In a drone's outrunner motor the magnets turn outside the coils. This part ties magnet ring, shaft and propeller together. Datum: the magnet ring's lower end face, on the shaft axis; distances go downward.
- Magnet ring: 67 mm outside, 64.6 inside, to be bonded on concentrically. The magnets on its inner wall start 3 mm above the datum.
- Coils, 58 mm across, end 1 mm above the datum.
- Shaft: 6.03 mm, with an 8 mm shoulder that sits 1 mm below the datum. It reaches through to centre the propeller.
- Propeller: seats 6.5 mm below the datum on a hub 25 mm wide, with two M3 screws 17 mm apart.
- 4,800 rpm at most, 1.4 N m, and 45 N of thrust directed upward.
- Air has to reach the coils and rain has to run out.
- 40,000 motors a year.

A thin dish with a thick centre suits die casting in A380. The two fits that decide how true the rotor runs, the shaft's bore and the spigot for the ring, are turned in one chucking.

The spigot is 64.5 mm across and stands 2 mm into the ring, which leaves a thin gap for adhesive. The bore is 6.00 mm for the 6.03 mm shaft, a press fit over 5.5 mm. Thrust pushes the dish up against the shaft's shoulder, so it seats the joint instead of loosening it.

The centre is 5.5 mm thick to give the propeller's screws thread. Torque passes from the ring through the dish straight to these screws, not through the shaft. The dish between is about 2 mm thick.

Six 13 mm holes on a 44 mm circle let air in and water out. The bridges between them are over 8 mm wide, ample for 1.4 N m / 22 mm = 64 N shared by six.

The model, in CadQuery:

```python
"""Motor bell. Z points up the shaft axis; the brief's datum, the magnet ring's lower end face, is at z = -43."""

import math
import cadquery as cq

MOTOR_D = 67
SHAFT_D = 6
YOKE_BORE, BELL_RIM, BELL_FLOOR, BELL_FACE = 64.6, -43, -44, -49.5
HUB_W = 25
HUB_SCREW_Y = 8.5


def tan(degrees):
    return math.tan(math.radians(degrees))


rim = YOKE_BORE / 2 - 0.03
bell = (
    cq.Workplane("XZ")
    .polyline([
        (0, BELL_FLOOR), (rim - 2.2, BELL_FLOOR), (rim - 1.7, BELL_RIM + 2), (rim - 0.3, BELL_RIM + 2),
        (rim, BELL_RIM + 1.7), (rim, BELL_RIM), (MOTOR_D / 2, BELL_RIM), (MOTOR_D / 2 - 0.05, BELL_RIM - 1.6),
        (rim - 1.5, BELL_FLOOR - 1.8), (13, BELL_FLOOR - 2.4), (HUB_W / 2 - 0.5, BELL_FACE), (0, BELL_FACE),
    ])
    .close()
    .revolve(360, (0, 0, 0), (0, 1, 0))
)

# air and drain holes
hole = cq.Solid.makeCone(13 / 2, 13 / 2 + 3 * tan(6), 3, cq.Vector(0, 0, 0), cq.Vector(0, 0, -1))
holes = (
    cq.Workplane("XY", origin=(0, 0, BELL_FLOOR))
    .polarArray(22, 30, 360, 6)
    .eachpoint(lambda loc: hole.moved(loc), useLocalCoordinates=True, combine=False)
)
for tool in holes.vals():
    bell = bell.cut(cq.Workplane(obj=tool))

shaft_and_screws = (
    cq.Workplane("XY", origin=(0, 0, BELL_FLOOR))
    .circle(SHAFT_D / 2)
    .pushPoints([(0, HUB_SCREW_Y), (0, -HUB_SCREW_Y)])
    .circle(3 / 2)
    .extrude(BELL_FACE - BELL_FLOOR)
)

result = bell.cut(shaft_and_screws)
```
